Design the piston for a robot's hydraulic counterbalance, a cylinder that pulls. Oil at up to 250 bar stands on the rod's side; behind the piston there is only air.

Measure from the rod's shoulder, 36 mm in diameter. In front of it the rod has a relief 20 mm in diameter and 5 mm long, then an M24 × 1.5 thread up to 29 mm. The honed steel bore is 63 mm. The free chamber is 315 mm long and the rod moves 280 mm at the extreme, at up to 0.4 m/s.

A bought seal, 63 × 53 × 8 mm, does the sealing in the bore, and no oil may creep out along the thread either. Once fitted, the piston stays on for the cylinder's life. 1,000 pieces a year.

The oil pulls the rod with π/4 × (63² − 36²) × 25 MPa = 52 kN. It also gets in between the shoulder and the piston, as far as the O-ring, so the thread bears more: π/4 × (63² − 24.2²) × 25 MPa = 66 kN. The piston is therefore 30 mm long, which engages the whole 24 mm of rod thread and still leaves 5 mm of the chamber free.

It is 62.9 mm across, 0.1 under the bore. I turn it from ductile iron bar, because the graphite lets it slide on honed steel without a separate guide ring. The seal's groove is 8.2 mm wide with a 53 mm root. It sits in the middle, with a land of 10.9 mm on each side to guide the piston.

At the rod's end a recess 24.2 mm wide and 5 deep surrounds the rod's relief. An O-ring there shuts the thread off from the oil. The ring, 20 × 2.5 mm, stands 25 mm across on the relief, 0.8 more than the recess, and a sharp mouth could cut it as the piston is screwed on. The mouth therefore has a smooth 20° lead-in 1.5 mm long, which opens it to 25.3 mm. The 3.5 mm of plain recess behind it give the ring room to seal. The piston is screwed home against the shoulder with strong locking compound. Oil protects it, so it has no coating.

The part in CadQuery (millimetres):

```python
"""Piston. Its end on the air's side lies on z = 0; the rod's shoulder, from which the brief measures, meets it at z = 30."""

import cadquery as cq

RUN = 0.1
LEAD_IN = 0.5

BORE_D = 63
PISTON_LENGTH = 30
PISTON_SEAL = (BORE_D + 1.6, 53, 11, 19)
PISTON_RING_SEAT = (24.2, 5)  # an O-ring in the rod's relief shuts the thread
RING_RAMP = (0.55, 1.5)  # the recess slides over the O-ring on a smooth 20 degree ramp of that height and length


def make_piston():
    _, root, z0, z1 = PISTON_SEAL
    seat_d, seat_depth = PISTON_RING_SEAT
    piston = (
        cq.Workplane("XY")
        .circle((BORE_D - RUN) / 2)
        .extrude(PISTON_LENGTH)
        .faces("<Z or >Z")
        .edges()
        .chamfer(LEAD_IN)
        .faces(">Z")
        .workplane()
        .cboreHole(24, seat_d, seat_depth)
    )
    groove = (
        cq.Workplane("XY", origin=(0, 0, z0 - RUN))
        .circle(BORE_D)
        .circle(root / 2)
        .extrude(z1 - z0 + 2 * RUN)
    )
    r, (rise, run) = seat_d / 2, RING_RAMP
    ramp = (
        cq.Workplane("XZ", origin=(0, 0, PISTON_LENGTH))
        .polyline([(0, 0), (r + rise, 0), (r, -run), (0, -run)])
        .close()
        .revolve(360, (0, 0), (0, 1))
    )
    return piston.cut(groove).cut(ramp)


result = make_piston()
```
